Please design the planet wheel for our 10 to 1 joint gear. Each robot has 54, so 1,080 a year.

Three of them run at 120° on a 15 mm radius, between a sun of 12 teeth (module 0.5, 20°, profile shift +0.4, 11 mm long) and a fixed ring of 108 teeth, 8 mm wide. Each turns on a drawn-cup needle bearing, 10 mm outside and 9 long, on a 6 mm pin. Hardened washers, 13 mm across, face it on both sides, 10.2 mm apart.

At the peak the sun brings 3.8 N m, shared by the three. It runs in grease, and both flanks of each tooth work in turn. The planets are put into their carrier first; the set then slides endways into sun and ring by hand. Weight counts, as the robot carries all 54.

The centre distance fixes the wheel: 15 mm at module 0.5 gives 48 teeth, and the sun's +0.4 shift calls for −0.4 here. The tips come to 24.6 mm, and neighbours 26.0 mm apart clear by 1.4.

Each sun mesh carries 3.8/(3 × 0.003) = 420 N on small teeth, so I choose 16MnCr5, hobbed on its bore, case-hardened and polished. A width of 10 mm leaves 0.2 mm of end play and covers the ring with 1 mm over at each side. The bore is ground to 9.99 mm to grip the needle cup.

A solid wheel wastes steel. Recesses 4.2 mm deep in both faces leave a 1.6 mm web in the middle and save 11 g a wheel, about 0.6 kg a robot. The rim under the teeth stays 1.4 mm thick, and the 13.2 mm hub gives the washers their full face. One end of the teeth has a 0.8 mm chamfer, which leads the set into mesh.

CAD program (CadQuery, mm):

```python
"""Planet. Its teeth are chamfered at the end that slides into mesh."""

import math
import cadquery as cq

LEAD_IN = 0.4
BEARING_FIT = 0.01
MODULE = 0.5
PLANET_TEETH = 48
SHIFT = 0.4
BACKLASH = 0.04
GEAR_W = 10
TOOTH_LEAD_IN = 0.8
PLANET_CUP_D = 10
PLANET_HUB_D, PLANET_RIM_D, PLANET_WEB = 13.2, 19.6, 1.6


def polar(radius, angle):
    return radius * math.cos(math.radians(angle)), radius * math.sin(math.radians(angle))


def turned(profile, arc=360):
    """The solid of a turned section about z."""
    section = cq.Workplane("XZ").polyline([(d / 2, z) for d, z in profile]).close()
    return section.revolve(arc, (0, 0, 0), (0, 1, 0))


def gear_flanks(teeth, shift, backlash, addendum=1.0, dedendum=1.25):
    """For each involute tooth, the points of its two flanks in anticlockwise order."""
    pressure = math.radians(20)
    pitch_r = MODULE * teeth / 2
    base_r = pitch_r * math.cos(pressure)
    root_r, tip_r = pitch_r + MODULE * (shift - dedendum), pitch_r + MODULE * (shift + addendum)
    thickness = MODULE * (math.pi / 2 + 2 * shift * math.tan(pressure)) - backlash

    def half_angle(radius):
        roll = math.acos(min(base_r / radius, 1))
        root_fillet = 0.15 * MODULE / radius if radius < base_r else 0
        return math.degrees(thickness / (2 * pitch_r) + math.tan(pressure) - pressure - math.tan(roll) + roll + root_fillet)

    radii = [root_r, base_r, (base_r + tip_r) / 2, tip_r]
    return [([polar(r, 360 * k / teeth - half_angle(r)) for r in radii], [polar(r, 360 * k / teeth + half_angle(r)) for r in radii[::-1]]) for k in range(teeth)]


def gear_profile(flanks):
    profile = cq.Workplane("XY").moveTo(*flanks[-1][1][-1])
    for rising, falling in flanks:
        profile = (
            profile.lineTo(*rising[0])
            .lineTo(*rising[1])
            .threePointArc(rising[2], rising[3])
            .lineTo(*falling[0])
            .threePointArc(falling[1], falling[2])
            .lineTo(*falling[3])
        )
    return profile.close()


PLANET_TIP_D = MODULE * (PLANET_TEETH + 2 - 2 * SHIFT)
PLANET_BORE, PLANET_RECESS = PLANET_CUP_D - BEARING_FIT, (GEAR_W - PLANET_WEB) / 2


def webbed(wheel):
    """A planet recessed from both faces, so that its rim stands on a web in the middle."""
    recess = cq.Workplane("XY").circle(PLANET_RIM_D / 2).circle(PLANET_HUB_D / 2).extrude(PLANET_RECESS)
    return wheel.cut(recess).cut(recess.translate((0, 0, GEAR_W - PLANET_RECESS)))


planet = (
    gear_profile(gear_flanks(PLANET_TEETH, -SHIFT, BACKLASH))
    .extrude(GEAR_W)
    .faces(">Z")
    .workplane()
    .hole(PLANET_BORE)
    .edges("%CIRCLE")
    .filter(lambda edge: edge.IsClosed())
    .chamfer(LEAD_IN)
    .cut(turned([(PLANET_TIP_D - 2 * TOOTH_LEAD_IN, 0), (PLANET_TIP_D + 2, 0), (PLANET_TIP_D + 2, TOOTH_LEAD_IN + 1)]))
)

result = webbed(planet)
```
